On a rail robot, a sprung carrier slides on four steel pins of 5.98 mm through a fixed plate 8 mm thick, and each pin needs a guide: 160 a year. Take the plate's carrier side as zero. The plate has a 12 mm hole with a recess 19 mm wide and 1.5 deep on that side. A coil spring, 18 mm outside and 15.4 inside, must seat at zero around the guide, pushing with 23 to 42 N.

The carrier's face rests at 36 mm and may come in to 15. On the other side, the pin's 10 mm head must stop 17 mm behind zero. The guides should set both stops, keep the carrier from tilting and run without grease in rain and dust.

Running dry on a steel pin in the rain points to acetal, turned from bar. The two stops give the length by themselves: from -17, where the pin's head lands, to +15, where the carrier does. That makes 32 mm of bore, over five pin diameters, so the carrier can hardly cock. The bore is 6.1, for 0.12 of play; inside the plate the press closes it by about 0.04, which leaves 0.08 there.

The tail is 12.04 mm, a light press in the 12 mm hole. A collar of 18.5 × 1.5 fills the plate's recess and ends flush at zero. The spring stands on it and holds the bush down, but only until the pin's head lands on the tail: the head then pulls the bush toward the carrier as hard as the spring pushes it back. That leaves the press alone, and cold of 40 K below the fitting temperature shrinks its 0.04 away, so with the press alone a knock at this stop could drive the bush out of the plate. The tail therefore has a groove 11.5 mm in diameter from -8 to -9.3, for a stainless 12 × 1 shaft circlip behind the plate, snapped on once the bush is home; the spare 0.3 allows for the plate's tolerance. The groove's wall bears on the ring with some 9 mm², which at 60 MPa holds about 540 N, against the spring's 23 at this stop. Beyond the collar the nose is 14.5 mm, which leaves the spring 0.45 all round and keeps it centred.

The model, in FreeCAD:

```python
"""Guide bush."""

import FreeCAD as App
import Part
from FreeCAD import Vector

PRESS = 0.04  # of the plastic bushes
GUIDE_TRAVEL = 21
GUIDE_PIN_L = 55
GUIDE_PIN_PILOT = 2
BUSH_BORE = 6.1
BUSH_OD = 12
BUSH_NOSE_D = 14.5
BUSH_COLLAR_D = 18.5
BUSH_COLLAR_T = 1.5
HANGER_T = 8  # the plate
BUSH_GROOVE = 11.5  # for a 12 x 1 shaft circlip behind the plate
BUSH_GROOVE_W = 1.3
SPRING_FITTED = 36
BUSH_ENDS = (SPRING_FITTED + GUIDE_PIN_PILOT - GUIDE_PIN_L, SPRING_FITTED - GUIDE_TRAVEL)  # from the spring's seat: they stop the pin's head and the carrier


def turned(points):
    """A half section, as (diameter, z), to revolve about z."""
    corners = [Vector(d / 2, 0, z) for d, z in points]
    return Part.Face(Part.makePolygon(corners + corners[:1]))


(tail, nose), seat = BUSH_ENDS, BUSH_OD + PRESS
bush = turned([(BUSH_BORE + 0.6, tail), (seat - 1, tail), (seat, tail + 1), (seat, -HANGER_T - BUSH_GROOVE_W), (BUSH_GROOVE, -HANGER_T - BUSH_GROOVE_W), (BUSH_GROOVE, -HANGER_T), (seat, -HANGER_T),
               (seat, -BUSH_COLLAR_T), (BUSH_COLLAR_D, -BUSH_COLLAR_T), (BUSH_COLLAR_D, 0), (BUSH_NOSE_D, 0),
               (BUSH_NOSE_D, nose - 1), (BUSH_NOSE_D - 2, nose), (BUSH_BORE, nose), (BUSH_BORE, tail + 0.3)]).revolve(Vector(0, 0, 0), Vector(0, 0, 1), 360)

result = bush
Part.show(result)
```
